Each network card carries its own printed identification, added after the final test.

- Place: the front face of a circuit board with solder mask, in a free strip 5 mm wide and 20 mm long beside the board's rear edge.
- The strip ends at that edge; nothing may hang over it, since the card slides past other parts when fitted.
- Must stay on and readable for the card's life, in air of 45 °C and on a board that runs warmer.
- Must not conduct, as tracks run beneath.
- Applied by hand in one movement.
- Quantity: 20,000 a year.

The piece must insulate, take print and stay flat on a warm board. White polyester film does all three; paper would yellow and lift. It is 0.1 mm thick, self-adhesive, and cut on its liner with a steel-rule die, so it peels off ready to apply.

At 3 x 16 mm it leaves 4 mm along the strip's length for placing by hand, and 2 mm across the width. That is 1 mm to each side when the label is aimed at the strip's middle, and a hand places to about 1 mm, so the label stays on the board. A width of 4.6 mm would use most of the strip, but leave only 0.2 mm to each side, and the label could hang over the edge by some 0.8 mm. The corners have a 0.5 mm radius, because a sharp corner is the first to catch and peel. The face is left blank for the print.

The part in CadQuery (millimetres):

```python
"""Label."""

import cadquery as cq

LABEL_W = 3  # leaves 1 mm to each side in the 5 mm strip, for placing by hand
LABEL_H = 16
LABEL_R = 0.5
LABEL_T = 0.1

result = (
    cq.Workplane("XY")
    .rect(LABEL_W, LABEL_H)
    .extrude(LABEL_T)
    .edges("|Z")
    .fillet(LABEL_R)
)
```
